The last gear on a robot's forearm turns a hollow shaft through ±300° with 1,000 N m rated and 2,400 N m peak, with little backlash. Take the shaft's end face as zero, outward positive: the shaft is 140.01 mm across, with twelve M10 threads on a 60 mm radius. A bearing cone ends at -6 mm and is preloaded through a picked shim about 1 mm thick, 162 mm outside. The mating pinion, module 2.5 with 14 teeth shifted +0.3, runs 148.75 mm away from +33 to +78 mm. Its bearing mount reaches +33.5, and a larger wheel passes over from +78. Up to +20 the case leaves 173 mm diameter. A seal sleeve with an 89.96 mm spigot 6 mm long is screwed on from outside, and cables pass through its 74 mm bore. 800 yearly, running in oil.

At 148.75 mm centres the wheel has 105 teeth, shifted -0.3. The rated torque gives 1,000 / 0.131 = 7.6 kN at the teeth. On a 40 mm face the flanks see 190 × 2.5 × √(7,620 / (35 × 40) × 8.5 / 7.5), about 1,180 MPa. That calls for case-hardened 16MnCr5. The blank is turned and hobbed. Hardening can warp it by more than the 0.03 mm of play on the shaft, so the centring bore, its shoulder, the face that presses the shim and the 90 mm bore for the seal sleeve are ground afterwards in one holding, and the flanks are ground true to them to keep backlash low.

The teeth lie from +35 to +75 mm, between the bearing mount and the passing wheel. A 162 mm nose reaches back to -5 mm and presses the shim, while its 140.04 mm bore centres on the shaft.

Twelve M10 screws clamp a 49 mm hub. At about 48 kN each and 0.15 friction they hold 5.2 kN m. A 228 mm recess lightens the wheel and leaves 13 mm of rim under the teeth.

The model, in CadQuery:

```python
"""Roll wheel, about z; the shaft's end face lies on z = 225, and outward is +z."""

import math
import cadquery as cq

SLIDE = 0.03  # play of the wheel's bore on the shaft
SHIM = 1
CLEARANCE = {3: 3.4, 4: 4.5, 5: 5.5, 6: 6.6, 8: 9, 10: 11, 12: 13.5, 16: 17.5, 20: 21}


def polar(r, angle):
    return r * math.cos(math.radians(angle)), r * math.sin(math.radians(angle))


CLOSE = 0.005


def tip_d(module, teeth, shift):
    return module * (teeth + 2 + 2 * shift)


def tooth_gaps(module, teeth, shift, low, high, thinning):
    """Involute gaps of 20 degrees; a tooth lies on +x."""
    pressure = math.radians(20)
    base = module * teeth / 2 * math.cos(pressure)
    root = module * (teeth / 2 - 1.25 + shift)
    top = tip_d(module, teeth, shift) / 2 + 0.1 * module
    half = (math.pi / 2 + 2 * shift * math.tan(pressure) - thinning) / teeth + math.tan(pressure) - pressure

    def flank(r, middle, side):
        roll = math.acos(min(base / r, 1))
        return polar(r, middle + side * math.degrees(half - math.tan(roll) + roll))

    middle_r = root + 0.45 * (top - root)
    gaps = cq.Workplane("XY", origin=(0, 0, low)).circle(top + 1).moveTo(*flank(root, 0, -1))
    for k in range(teeth):
        here, there = 360 * k / teeth, 360 * (k + 1) / teeth
        gaps = (
            gaps.threePointArc(flank(middle_r, here, -1), flank(top, here, -1))
            .lineTo(*flank(top, here, 1))
            .threePointArc(flank(middle_r, here, 1), flank(root, here, 1))
        )
        if k < teeth - 1:
            gaps = gaps.lineTo(*flank(root, there, -1))
    return gaps.close().extrude(high - low)


REAR_BEARING, REAR_BEARING_X = (140, 190, 32), 187  # 32928
ROLL_WHEEL_GEAR = (2.5, 105, -0.3, 260, 300, CLOSE)  # module, teeth, shift, low, high, thinning
SHAFT_REAR = REAR_BEARING_X + REAR_BEARING[2] + 6
REAR_SEAT = REAR_BEARING[0] + 0.01
WHEEL_WEB = 274
WHEEL_BORE = 90
SHAFT_PILOT = REAR_SEAT + 0.0 + SLIDE

start = REAR_BEARING_X + REAR_BEARING[2] + SHIM
low, high = ROLL_WHEEL_GEAR[3:5]
hub, rim, recess = 162 / 2, tip_d(*ROLL_WHEEL_GEAR[:3]) / 2, 228 / 2
pilot, bore = SHAFT_PILOT / 2, WHEEL_BORE / 2
edge = 0.5  # lead-in chamfer

# Outer and inner contour of the turned piece
outside = [
    (hub - edge, start),
    (hub, start + edge),
    (hub, low),
    (rim - edge, low),
    (rim, low + edge),
    (rim, high - edge),
    (rim - edge, high),
]
inside = [
    (pilot + edge, start),
    (pilot, start + edge),
    (pilot, SHAFT_REAR),
    (bore + edge, SHAFT_REAR),
    (bore, SHAFT_REAR + edge),
    (bore, WHEEL_WEB - edge),
    (bore + edge, WHEEL_WEB),
    (recess, WHEEL_WEB),
    (recess, high - edge),
    (recess + edge, high),
]

result = (
    cq.Workplane("XZ")
    .polyline(outside + inside[::-1])
    .close()
    .revolve(360, (0, 0, 0), (0, 1, 0))
    .cut(tooth_gaps(*ROLL_WHEEL_GEAR))
    .copyWorkplane(cq.Workplane("XY", origin=(0, 0, WHEEL_WEB)))
    .polarArray(60, 15, 360, 12)
    .hole(CLEARANCE[10])
)
```
